Air from a small cylinder passes through this part into a disposable pipette tip, which it must hold and seal. Ninety-six hang under a block at 9 mm pitch. For each the block has an O-ring seat, 6.5 mm across and 2 mm deep, for a ring of 4 x 1.5 mm, and above it an M5 x 0.5 thread up to 8 mm from the block's underside, where the piston stops. The tip's bore is 5.2 mm at its collar and narrows by 0.07 mm per mm; it seats 7 mm deep with the collar's top 21 mm below the block. An ejector plate with 6 mm holes slides along the part, and only the 3.5 mm next to the block are clear of it. Tips go on with up to 20 N and come off with 15 N. It is wiped with ethanol. Yearly number: 28,800.

The nose must reach 21 + 7 = 28 mm below the block. Its sealing band is only 0.5 mm long and 4.80 to 4.83 mm across, 0.04 mm over the tip's bore at that depth. A waist follows, then a second band that just fills the bore and keeps the tip straight. A full-length taper would rub all the way and need more force. The nose starts at 3.85 mm, so it enters a collar that is off centre.

A 4 mm neck squeezes the O-ring by 17%. The 8 mm shoulder, 3 mm high, closes the seat and stays within the free 3.5 mm. At 9 mm pitch it leaves 1 mm to its neighbour, too little for a spanner. So a hexagon for a 2.5 mm key is broached into the mouth of the 2.6 mm bore.

Stainless 303 turns freely from bar and stands ethanol. The thread ends 1 mm short of the piston.

CAD program (build123d, mm):

```python
"""Nozzle."""

from build123d import *

TIP_SEAT = 7
CONE_D, CONE_L, TAPER = 4.75, 10, 0.07  # tip cone 200
SHROUD_Z = 261
COLLAR_Z = 250
EJECTOR_T = 10
BLOCK_Z = SHROUD_Z + EJECTOR_T
SEAT_H = 2
PISTON_D = 4
NOZZLE_THREAD = 5
NOZZLE_IN = 7
NOZZLE_BORE = 2.6
SHOULDER_D = 8
SHOULDER_H = 3
SOCKET_AF, SOCKET_H = 2.55, 3.5  # in the nozzle's mouth, for a 2.5 hexagon key
NOZZLE_OUT = BLOCK_Z - COLLAR_Z + TIP_SEAT


def turned(*profile):
    with BuildPart() as body:
        with BuildSketch(Plane.XZ):
            Polygon(*profile, align=None)
        revolve(axis=Axis.Z)
    return body.part


def cone_r(up):
    return (CONE_D + TAPER * up) / 2


NOZZLE_NOSE = [(cone_r(up) - waist, up - NOZZLE_OUT) for up, waist in ((0, 0.45), (0.7, 0), (1.2, 0), (1.8, 0.12), (4.6, 0.12), (5.2, 0.02), (CONE_L, 0.02))]
NOZZLE_NOSE += [(NOZZLE_NOSE[-1][0], -SHOULDER_H), (SHOULDER_D / 2, -SHOULDER_H), (SHOULDER_D / 2, 0)]

neck, crest = PISTON_D / 2, NOZZLE_THREAD / 2
with BuildPart() as nozzle:
    add(turned((NOZZLE_BORE / 2, -NOZZLE_OUT), *NOZZLE_NOSE, (neck, 0), (neck, SEAT_H), (crest, SEAT_H), (crest, NOZZLE_IN - 0.4), (crest - 0.4, NOZZLE_IN),
               (NOZZLE_BORE / 2, NOZZLE_IN)))
    with BuildSketch(Plane.XY.offset(-NOZZLE_OUT)):
        RegularPolygon(SOCKET_AF / 2, 6, major_radius=False)
    extrude(amount=SOCKET_H, mode=Mode.SUBTRACT)

result = nozzle.part
```
